A polished stainless bumper tube runs across each end of a park cart. This piece joins the tube to the frame; the same one should fit front and rear, 800 a year.

Datum: the line of the mounting bolts, at the piece's underside.
- Bumper tube: 75 mm diameter, 1.5 mm wall, its axis 64 mm ahead and 25 mm below; welded to the piece.
- Front frame: a cross tube 420 mm long and 40 mm deep, centred under the bolt line. M8 bolts at 186 mm each side of the middle; the M8 screws of a hoop's feet at 162 mm.
- Rear frame: two tubes 30 mm wide, 186 mm each side, ending 20 mm ahead of the line; M8 bolts. A sensor stands in the middle on an M6 screw.
- Load: a nudge of 1,000 N on the tube, towards the cart.
- In full view, in the rain.

The bumper must weld to stainless tube and be polished with it, so the strip is stainless 304 as well. A flat blank is enough, and the laser cuts outline and holes in one go.

The underside meets the tube where its surface lies 64 − √(37.5² − 25²) = 36 mm ahead of the bolts. With 20 mm behind them, to cover the front cross tube, the strip is 56 mm deep and 420 mm long. The tube curves away above the contact line and leaves a vee for the weld.

The rear is the harder case, as only two narrow tubes hold the strip. Each takes 500 N, 27 mm below the strip's mid-plane: 13.5 N m. Counting only the 30 mm above the tube, 4 mm of thickness gives 169 MPa, below the steel's yield of about 210 MPa.

Four 9 mm holes and one of 6.6 mm serve both ends; the front leaves the small one unused, the rear two of the others.

The model, in FreeCAD:

```python
"""Bumper strip."""

import FreeCAD as App
import Part
from FreeCAD import Vector

SIDES = (1, -1)  # each side of the middle
M6_HOLE = 6.6
M8_HOLE = 9
TAIL_X = 186
STRIP = (420, 56, 4)
HOOP_X = 162

wide, deep, thick = STRIP
strip = Part.makeBox(wide, deep, thick, Vector(-wide / 2, 20 - deep, 0))
corners = [e for e in strip.Edges if e.BoundBox.ZLength > thick / 2]
strip = strip.makeFillet(4, corners)

holes = [
    Part.makeCylinder(M8_HOLE / 2, thick + 2, Vector(s * x, 0, -1))
    for x in (HOOP_X, TAIL_X)
    for s in SIDES
]
holes.append(Part.makeCylinder(M6_HOLE / 2, thick + 2, Vector(0, 0, -1)))
strip = strip.cut(holes)

result = strip
Part.show(result)
```
